The body of an electric cylinder joins the drive housing to the front head. It also keeps the moving nut from turning. We build 3,000 a year.

- The faces of housing and head stand 378 mm apart. Each has a spigot, 40.95 mm in diameter and 3 mm long.
- Four 1/4-20 screws enter each end, on a 35 mm square about the axis, up to 17 mm deep.
- The nut's carrier slides inside over a 304.8 mm stroke. It is 36 mm over its flats and 38 mm over its rounded corners.
- On each flat stands an acetal slider, 12.2 mm wide, its top 21.45 mm from the axis. The sliders take 2.7 N m.
- Axial load is 2,670 N, pull or push.
- Where the body meets it, the housing is 50 mm wide and 51.2 mm high, its sides and underside 25 mm from the axis. The head is 50.8 mm square. The body shouldn't stand outside them.
- Dusty air, 0 to 60 °C; the sliders run for at least 25 km.

Sliders, screws and outside shape all want the same section from end to end, and 3,000 a year pays for an extrusion die. So this is one 6063-T6 profile, 49.6 mm square with rounded corners, cut to 378 mm.

Each side has a channel 12.5 mm wide, its floor 21.7 mm from the axis. That leaves a slider 0.15 mm at each flank and 0.25 mm at the floor. Two 1.8 mm ribs form the flanks and stop at 19.2 mm, clear of the carrier's flats at 18. Between the features the wall is 2.2 mm; some 400 mm² of wall alone would carry 2,670 N at 7 MPa.

The screw ports are 5.1 mm bores in corner lobes, open to the inside through a 2.2 mm slit, so the die needs no separate core for each. They are tapped 19 mm deep. Both ends are bored 41 mm, 3.5 mm deep, for the spigots. Hard anodising protects the channels from wear.

CAD program (CadQuery, mm):

```python
"""Barrel."""

import math
import cadquery as cq

EDGE = 0.5
UNC_QUARTER = (6.35, 1.27)
TIE_SQUARE = 35
REGISTER_D, REGISTER_L = 41, 3.5  # bored into both ends of the barrel
BARREL_W, BARREL_L, BARREL_FLAT, BARREL_STEP, BARREL_CORNER = 49.6, 378, 27, 0.6, 29.6
LINE_PITCH, LINE_R = 14, 0.5  # the fine grooves in each flat
BARREL_WALL, LOBE_R = 2.2, 4.9
CHANNEL_W, CHANNEL_FLOOR, RIB_W, RIB_TIP = 12.5, 21.7, 1.8, 19.2
PORT_D, PORT_SLIT, PORT_TAP = 5.1, 2.2, 19
TIES = [(x * TIE_SQUARE / 2, y * TIE_SQUARE / 2) for y in (1, -1) for x in (-1, 1)]  # the upper two first


def polar(r, angle):
    return r * math.cos(math.radians(angle)), r * math.sin(math.radians(angle))


def turned(body, angle):
    return body.rotate((0, 0, 0), (0, 0, 1), angle)


def profile(*points):
    """A solid turned about the axis, from (diameter, z) points."""
    half = cq.Workplane("XZ").polyline([(d / 2, z) for d, z in points]).close()
    return half.revolve(360, (0, 0, 0), (0, 1, 0))


def barrel_outside():
    half, flat = BARREL_W / 2, BARREL_FLAT / 2
    foot = (half - BARREL_STEP, flat)
    slab = (
        cq.Workplane("XY")
        .box(BARREL_W, BARREL_FLAT, BARREL_L, centered=(True, True, False))
        .edges("|Z")
        .fillet(0.4)
    )
    corner = (
        cq.Workplane("XY")
        .moveTo(*foot)
        .threePointArc(polar(BARREL_CORNER, 45), foot[::-1])
        .lineTo(0, 0)
        .close()
        .extrude(BARREL_L)
    )
    body = slab.union(turned(slab, 90))
    for angle in (0, 90, 180, 270):
        body = body.union(turned(corner, angle))
    lines = cq.Workplane("XY").rarray(BARREL_W, LINE_PITCH, 2, 2).circle(LINE_R).extrude(BARREL_L)
    return body.cut(lines).cut(turned(lines, 90))


def barrel_room():
    half, inner, tie = BARREL_W / 2, BARREL_W / 2 - BARREL_WALL, TIE_SQUARE / 2
    side = tie - LOBE_R
    mid = tie - LOBE_R * math.sqrt(0.5)  # halfway round a lobe
    room = (
        cq.Workplane("XY")
        .moveTo(inner, -side)
        .lineTo(inner, side)
        .lineTo(tie, side)
        .threePointArc((mid, mid), (side, tie))
        .lineTo(side, inner)
        .lineTo(-side, inner)
        .lineTo(-side, tie)
        .threePointArc((-mid, mid), (-tie, side))
        .lineTo(-inner, side)
        .lineTo(-inner, -side)
        .lineTo(-tie, -side)
        .threePointArc((-mid, -mid), (-side, -tie))
        .lineTo(-side, -inner)
        .lineTo(side, -inner)
        .lineTo(side, -tie)
        .threePointArc((mid, -mid), (tie, -side))
        .close()
        .extrude(BARREL_L)
    )
    floors = (
        cq.Workplane("XY")
        .pushPoints([(half, 0), (-half, 0)])
        .rect(2 * (half - CHANNEL_FLOOR), CHANNEL_W + RIB_W)
        .extrude(BARREL_L)
    )
    ribs = (
        cq.Workplane("XY")
        .rarray(BARREL_W, CHANNEL_W + RIB_W, 2, 2)
        .rect(2 * (half - RIB_TIP), RIB_W)
        .extrude(BARREL_L)
        .edges("|Z")
        .fillet(0.6)
    )
    channels = floors.union(ribs)
    return room.cut(channels).cut(turned(channels, 90))


def register(end, way):
    """(diameter, z) from an end of the barrel inward."""
    return [(REGISTER_D + 2 * EDGE, end), (REGISTER_D, end + way * EDGE), (REGISTER_D, end + way * REGISTER_L)]


barrel = barrel_outside().cut(barrel_room())

# open screw ports
ports = cq.Workplane("XY").pushPoints(TIES).circle(PORT_D / 2).extrude(BARREL_L)
slits = (
    cq.Workplane("XY")
    .polarArray(math.hypot(TIE_SQUARE / 2, TIE_SQUARE / 2) - (LOBE_R + 1) / 2, 45, 360, 4)
    .rect(LOBE_R + 1, PORT_SLIT)
    .extrude(BARREL_L)
)
barrel = barrel.cut(ports).cut(slits)

for z in (0, BARREL_L - PORT_TAP):
    taps = cq.Workplane("XY", origin=(0, 0, z)).pushPoints(TIES).circle(UNC_QUARTER[0] / 2).extrude(PORT_TAP)
    barrel = barrel.cut(taps)

for end, way in ((0, 1), (BARREL_L, -1)):  # the registers for the spigots
    barrel = barrel.cut(profile((0, end), *register(end, way), (0, end + way * REGISTER_L)))

result = barrel
```
